This housing carries the shoulder bearings of a small candy-making arm and joins its gearbox to a fixed plate. 300 a year.

Datum: the front face of the plate, which is 10 mm thick.
- The plate has a recess in its rear, 62.02 mm in diameter and 1.5 mm deep, to centre the housing.
- Two bearings, 20 x 32 x 7 mm, stand behind the plate with a 4 mm spacer between them. The front one starts at 10 mm. They go in from the rear.
- The gearbox has a 40 mm pilot, 2 mm high, and four M5 threads on a 52 mm circle. Its screws come through the plate from the front.
- A 22.4 mm collar on the shaft must pass at the front.

Peak torque is 14 N m, and the arm weighs 2.7 kg. The air is damp and sugary.

Bearings and gearbox must share one axis, or the gearbox's shaft is bent at every turn. So pilot, bearing seat and outside are turned in one chucking, from aluminium 6061-T6.

- Outside: 61.96 mm, a close slip fit in the plate's recess.
- Seat: 31.99 mm, a light press on the outer rings.
- Front: a lip 1.5 mm thick, open to 29.6 mm, stops the first bearing and lets the collar through.
- Rear: a 40.04 mm pilot bore, 2.3 mm deep.

The length is 22 mm. That takes both bearings and the spacer, and keeps the gearbox's pilot 0.5 mm off the rear bearing.

Four 5.5 mm holes let the gearbox screws clamp plate, housing and gearbox together. At 14 N m each screw point carries 14 / 0.026 / 4 = 135 N, which friction holds. The holes leave 2.2 mm of wall outside them.

The model, in FreeCAD:

```python
"""Shoulder housing."""

import math
import FreeCAD as App
import Part
from FreeCAD import Vector

CLEAR = {2.5: 2.9, 3: 3.4, 4: 4.5, 5: 5.5, 6: 6.6, 8: 9}
TIGHT = 0.01
LARGE = dict(link=10, housing=62, bearing=(20, 32, 7), circle=52, screw=5, pilot=40)  # 60 mm planetary gearbox face
RECESS = 1.5
SPACER_L = 4


def ring(r, count, start=0):
    return [polar(r, start + 360 * k / count) for k in range(count)]


def polar(r, angle):
    return r * math.cos(math.radians(angle)), r * math.sin(math.radians(angle))


def turned(profile):
    """Revolves corners (r, z) about the z axis."""
    points = [Vector(r, 0, z) for r, z in profile]
    face = Part.Face(Part.makePolygon(points + points[:1]))
    return face.revolve(Vector(0, 0, 0), Vector(0, 0, 1), 360)


def holes(places, d, depth=6):
    """Plain holes down from each place."""
    return [Part.makeCylinder(d / 2, depth, Vector(x, y, -depth)) for x, y in places]


def seats(joint):
    """Where the two bearings of a joint stand, and the gearbox's face."""
    first = -joint["link"] - joint["bearing"][2]
    second = first - SPACER_L - joint["bearing"][2]
    return first, second, second - 2.5


def gearbox_holes(joint):
    return ring(joint["circle"] / 2, 4, 45)


def housing_profile(joint):
    face, lip, rear, seat = RECESS - joint["link"], -joint["link"], seats(joint)[2], (joint["bearing"][1] - TIGHT) / 2
    r, mouth, pilot = joint["housing"] / 2 - 0.02, seat - 1.2, joint["pilot"] / 2 + 0.02
    return [(mouth, face), (r - 0.5, face), (r, face - 0.5), (r, rear + 0.5), (r - 0.5, rear), (pilot + 0.4, rear), (pilot, rear + 0.4), (pilot, rear + 2.3),
            (seat + 0.4, rear + 2.3), (seat, rear + 2.7), (seat, lip), (mouth, lip)]


joint = LARGE

housing = turned(housing_profile(joint))
housing = housing.cut(holes(gearbox_holes(joint), CLEAR[joint["screw"]], 40))

result = housing
Part.show(result)
```
